One internal part has to hold a micropipette's volume screw, counter and lower shaft in line, through repeated 121 °C steam. Heights on the main axis, from the handle's foot, are: an M13 × 1 shaft thread at 1.6 to 7 mm; a stop at 9.7 for an 11.1 mm sprung washer; a turning sleeve, 8.92 mm across at 27 to 31 and 7.92 mm at 57.8 to 59.8, with 16.5 mm wheels between, put in from the front with a click spring whose 4.4 mm rear tail mustn't turn; and a 1/4-40 screw at 74 to 81, while a fork 6.4 by 1.2 mm enters from the front and moves between 25.4 and 28.8. The fork belongs to a sliding switch, whose two sprung legs, 2.2 mm apart, need a peg at 13.2 to click over. The part stands on the handle's 1.6 mm floor, which the shaft's flange clamps from below, and it has to keep the handle's window in: a tab 3.2 mm wide and 0.8 mm thick lies against the front of the bore at 25.8 to 31.5, and another at 56.6 to 59.4. Behind the axis run a 1.2 mm axle at 9.6 mm, with gears up to 8.6 mm across put in from the rear, and a 2 mm rod at 15.4 mm; the handle's egg-shaped bore is 8.6 mm in radius and 17.9 mm deep behind, growing 0.009 mm per mm, the shaft can pull down with 30 N, and we build 20,000 a year.

The screw, the sleeve and the shaft share one axis, so one piece carries them. It is injection moulded in glass-filled PPS, which stays stiff and true in steam. The two threads are then tapped and the two sleeve bearings reamed in one jig, which keeps them in line.

A tube at the foot holds the shaft thread, the washer's shoulder and the lower bearing, 9 mm in bore and 4 mm long. A 30 N pull on about 90 mm² of thread is only 0.3 MPa. Above it, three cross plates are joined by two 3.4 mm posts behind the wheels. That leaves the front open for the wheels and the gap between the posts open for the gears.

The plates follow the handle's bore with 0.15 mm of play. Four small ribs on the top plate stand into the handle, the front two by 0.03 mm and the rear two by 0.07 mm, and take up the shake beside the nut. The fork's window is 3.4 mm high, so its edges stop the fork after 2.2 mm. Two cheeks under the middle plate key the click spring's tail.

CAD program (FreeCAD, mm):

```python
"""Frame."""

import math
import FreeCAD as App
import Part
from FreeCAD import Vector

DRAFT = 0.009  # slope of long cores, half a degree
PLAY = 0.15  # a side, between mouldings
SCREW_D = 6.35
BLOW_OUT = 2.5
FLOOR = 1.6
BORE_R = 8.6
BORE_BACK = 17.9
TAB_W = 3.2
TAB_T = 0.8
SOCKET_DEPTH, SOCKET_R, TUBE_R = 5.4, 7.8, 6.3
SHAFT_THREAD, SHAFT_PITCH, SHAFT_TOP_Z = 13, 1, 6.2
WASHER_R = 5.55
WASHER_T = 1
FIRST_STOP_Z = SHAFT_TOP_Z + BLOW_OUT + WASHER_T
PLATE, COUNTER_Z, COUNTER_TOP_Z = 2, 31, 57.8
FLOOR_BEARING, FLOOR_BEARING_L, CEILING_BEARING = 9, 4, 8  # reamed in line for the clutch sleeve
NUT_Z, NUT_PLATE, NUT_L, NUT_R = 74, 2, 7, 5
POST_X, POST_Y, POST_D = 6, 8.3, 3.4
CRUSH = 0.03  # by which the front two ribs on the nut plate stand into the handle; the rear two stand in by 0.07
AXLE_D = 1.2
AXLE_Y = 9.6
AXLE_HOLE = AXLE_D + 0.06
CLICK_T = 0.9
TAIL_W, TAIL_Y = 4.4, 12.8  # of the click spring
FORK_Z = 27.6
FORK_T = 1.2
FORK_W = 6.4
SWITCH_TRAVEL = 2.2
PEG_Z = 13.2
PEG_D = 2
SWITCH_T = 1.5
EJECTOR_Y = 15.4
EJECTOR_D = 2

ORIGIN, UP = Vector(0, 0, 0), Vector(0, 0, 1)


def section(*points):
    """A face to revolve about z, from (radius, height) points."""
    corners = [Vector(r, 0, z) for r, z in points]
    return Part.Face(Part.makePolygon(corners + corners[:1]))


def egg(half_width, back):
    """The handle's cross-section: round in front, drawn out toward the back."""
    ends = [Vector(0, -half_width, 0), Vector(half_width, 0, 0), Vector(0, back, 0), Vector(-half_width, 0, 0)]
    edges = []
    for a, b in zip(ends, ends[1:] + ends[:1]):
        curve = Part.BezierCurve()
        curve.setPoles([a, a + b, b])
        curve.setWeight(2, math.sqrt(0.5))
        edges.append(curve.toShape())
    return Part.Face(Part.Wire(edges))


def smooth_egg(half_width, back):
    """The same cross-section with its outline in one curve, from the back round to the back."""
    a, b, w = half_width, back, math.sqrt(0.5)
    poles = [Vector(x, y, 0) for x, y in ((0, b), (-a, b), (-a, 0), (-a, -a), (0, -a), (a, -a), (a, 0), (a, b), (0, b))]
    curve = Part.BSplineCurve()
    curve.buildFromPolesMultsKnots(poles, [3, 2, 2, 2, 3], [0, b, b + a, b + 2 * a, 2 * b + 2 * a], False, 2, [1, w, 1, w, 1, w, 1, w, 1])
    return Part.Face(Part.Wire([curve.toShape()]))


def bore_r(z):
    return BORE_R + DRAFT * z


def tab_y(z):
    """Inner face of the window's tab at that height."""
    return TAB_T - bore_r(z)


def frame_plate(column, z0, z1, under_y=POST_Y):
    """A cross plate of the frame, drafted both ways from the line of the posts (its underside: from under_y)."""
    under = [Vector(-30, y, z0 + DRAFT * abs(y - under_y)) for y in (-12, under_y, 24)]
    over = [Vector(-30, y, z1 - DRAFT * abs(y - POST_Y)) for y in (24, POST_Y, -12)]
    profile = Part.Face(Part.makePolygon(under + over + under[:1]))
    return column.common(profile.extrude(Vector(60, 0, 0)))


def frame_bore():
    """Thread for the shaft, chamber that centres the first-stop washer, and lower bearing of the clutch sleeve."""
    bearing, chamber, step, land = FLOOR_BEARING / 2, (SHAFT_THREAD - SHAFT_PITCH) / 2, FLOOR + SOCKET_DEPTH, COUNTER_Z - FLOOR_BEARING_L
    profile = section((0, FLOOR), (SHAFT_THREAD / 2, FLOOR), (SHAFT_THREAD / 2, step), (chamber, step), (chamber, step + 1.5), (WASHER_R + 0.08, FIRST_STOP_Z),
                      (bearing + 0.3, FIRST_STOP_Z), (bearing + 0.1, land - 0.3), (bearing, land), (bearing, COUNTER_Z), (0, COUNTER_Z))
    return profile.rotated(ORIGIN, UP, -90).revolve(ORIGIN, UP, 360)


def inside(z, gap, outline=egg):
    return outline(bore_r(z) - gap, BORE_BACK + DRAFT * z - gap)


nut_base, nut_height = NUT_Z - 1, NUT_PLATE + 3
nut_plate = inside(NUT_Z, PLAY, smooth_egg).translated(Vector(0, 0, nut_base)).extrude(Vector(0, 0, nut_height))
for edge in inside(NUT_Z, 1 - CRUSH).Edges:  # crush ribs
    middle = edge.valueAt(edge.getParameterByLength(edge.Length / 2))
    rib = Part.makeCylinder(1, nut_height, Vector(middle.x, middle.y, nut_base))
    inward = math.degrees(math.atan2(-middle.y, -middle.x))
    nut_plate = nut_plate.fuse(rib.rotated(middle, UP, inward))
# way for the pinion axle and the ejector
nut_plate = nut_plate.cut(Part.makeBox(6.4, 20, nut_height + 2, Vector(-3.2, POST_Y, nut_base - 1)))

frame = section((0, FLOOR), (SOCKET_R, FLOOR), (SOCKET_R, FIRST_STOP_Z - 1.3), (TUBE_R, FIRST_STOP_Z + 1), (TUBE_R, COUNTER_Z - 1), (0, COUNTER_Z - 1))
frame = frame.revolve(ORIGIN, UP, 360)

for z, under_y, face in ((COUNTER_Z - PLATE, 0, COUNTER_Z), (COUNTER_TOP_Z, POST_Y, COUNTER_TOP_Z)):  # floor and ceiling of the counter, keyed in the handle
    column = inside(z, PLAY).translated(Vector(0, 0, z - 1)).extrude(Vector(0, 0, PLATE + 2))
    frame = frame.fuse(frame_plate(column, z, z + PLATE, under_y))
    # seat of the window's tab
    seat_w = TAB_W + 4 * PLAY
    frame = frame.cut(Part.makeBox(seat_w, 2, PLATE, Vector(-seat_w / 2, tab_y(face) + 0.05 - 2, z)))

nut_plate = frame_plate(nut_plate, NUT_Z, NUT_Z + NUT_PLATE + 1)
frame = frame.fuse(nut_plate.common(Part.makeBox(40, 40, 10, Vector(-20, -20, NUT_Z + NUT_PLATE - 10))))

post = Part.makeCylinder(POST_D / 2, NUT_Z - COUNTER_Z + 2, Vector(POST_X, POST_Y, COUNTER_Z - 1))
frame = frame.fuse(post).fuse(post.mirror(ORIGIN, Vector(1, 0, 0)))

for x in (TAIL_W / 2 + 1.52, -TAIL_W / 2 - 1.52):  # two cheeks key the click spring's tail
    wires = []
    for y, inset in ((POST_Y, 0), (TAIL_Y, (TAIL_Y - POST_Y) * math.tan(math.radians(0.5)))):
        w, h = 1.5 - inset, CLICK_T - inset
        wires.append(Part.makePolygon([Vector(x + i * w, y, COUNTER_TOP_Z + k * h) for i, k in ((-1, -1), (1, -1), (1, 1), (-1, 1), (-1, -1))]))
    frame = frame.fuse(Part.makeLoft(wires, True, True))

# nut
frame = frame.fuse(Part.makeCone(NUT_R, NUT_R - 0.1, NUT_L - 1, Vector(0, 0, NUT_Z + 1)))

frame = frame.cut(frame_bore())
for y, d, z, length in ((0, SCREW_D, NUT_Z - 1, NUT_L + 1), (0, CEILING_BEARING, COUNTER_TOP_Z, PLATE), (AXLE_Y, AXLE_HOLE, COUNTER_Z - PLATE, 35), (EJECTOR_Y, EJECTOR_D + 2 * PLAY, COUNTER_Z - PLATE, 35)):
    frame = frame.cut(Part.makeCylinder(d / 2, length, Vector(0, y, z)))

# the switch's window, whose edges stop it
window_w = FORK_W + 2 * PLAY
frame = frame.cut(Part.makeBox(window_w, 6, FORK_T + SWITCH_TRAVEL, Vector(-window_w / 2, -8, FORK_Z - SWITCH_TRAVEL)))

# the switch's detent peg
frame = frame.fuse(Part.makeCylinder(PEG_D / 2, SWITCH_T + 0.6, Vector(0, 0.5 - TUBE_R, PEG_Z), Vector(0, -1, 0)))

result = frame.removeSplitter()
Part.show(result)
```
